- Scale ring that turns with a feed-rate knob.
- Datum: knob axis, at the ring's underside.
- Knob: a spigot 20.7 mm across and 3.2 mm high takes the ring; above it the grip is 23.7 mm across.
- Panel: 1.2 mm below the underside. Its fixed mark, a 2.7 mm dimple, lies 25.4 mm from the axis and must stay in view.
- Travel: 300 degrees, to be read in ten equal steps from in front of the panel and from the side.
- Wiped clean often, so the marks must not rub off.
- Next to warm metal, up to 80 °C.
- Make 1,200 a year.

Ten steps over 300 degrees need eleven marks, 30 degrees apart. They are engraved 0.25 mm deep with a 1 mm ball cutter, so wiping cannot remove them.

The ring is turned from 6061-T6 bar, which machines to a bright face without plating. Its 21 mm bore leaves 0.15 mm for glue round the spigot, and its 3.2 mm height matches it. From a flat land 24 mm across, just wider than the grip, the top slopes at about 20 degrees to a rim 0.8 mm thick. The slope turns the marks towards someone standing to the side.

The ticks run from 14 to 17 mm radius, clear of the grip. The outside diameter is 37.5 mm, so the rim ends 5.3 mm short of the panel's dimple: close enough to line up by eye, without covering it.

CAD program (CadQuery, mm):

```python
"""Dial."""

import cadquery as cq

DIAL_D, DIAL_H, DIAL_RIM, DIAL_LAND, DIAL_BORE = 37.5, 3.2, 0.8, 24, 21
TICKS, TICK_STEP, TICK_FROM, TICK_TO, TICK_D, TICK_DEPTH = 11, 30, 14, 17, 1, 0.25
SETTING = 68  # degrees turned up from zero
DIAL_SLOPE = (DIAL_H - DIAL_RIM) / ((DIAL_D - DIAL_LAND) / 2)
TICK_LINE = [
    cq.Vector(r, 0, DIAL_RIM + (DIAL_D / 2 - r) * DIAL_SLOPE + TICK_D / 2 - TICK_DEPTH)
    for r in (TICK_FROM, TICK_TO)
]
ZERO_TICK = 90 - SETTING

line = TICK_LINE[1] - TICK_LINE[0]
tick_plane = cq.Plane(origin=TICK_LINE[0], xDir=(0, 1, 0), normal=line)
tick = (
    cq.Workplane(tick_plane)
    .circle(TICK_D / 2)
    .extrude(line.Length)
    .union(cq.Workplane(tick_plane).sphere(TICK_D / 2))
    .union(cq.Workplane(tick_plane).workplane(offset=line.Length).sphere(TICK_D / 2))
)

part = (
    cq.Workplane("XZ")
    .polyline([
        (DIAL_BORE / 2, 0),
        (DIAL_D / 2, 0),
        (DIAL_D / 2, DIAL_RIM),
        (DIAL_LAND / 2, DIAL_H),
        (DIAL_BORE / 2, DIAL_H),
    ])
    .close()
    .revolve(360, (0, 0, 0), (0, 1, 0))
)
for i in range(TICKS):
    part = part.cut(tick.rotate((0, 0, 0), (0, 0, 1), ZERO_TICK + i * TICK_STEP))

result = part
```
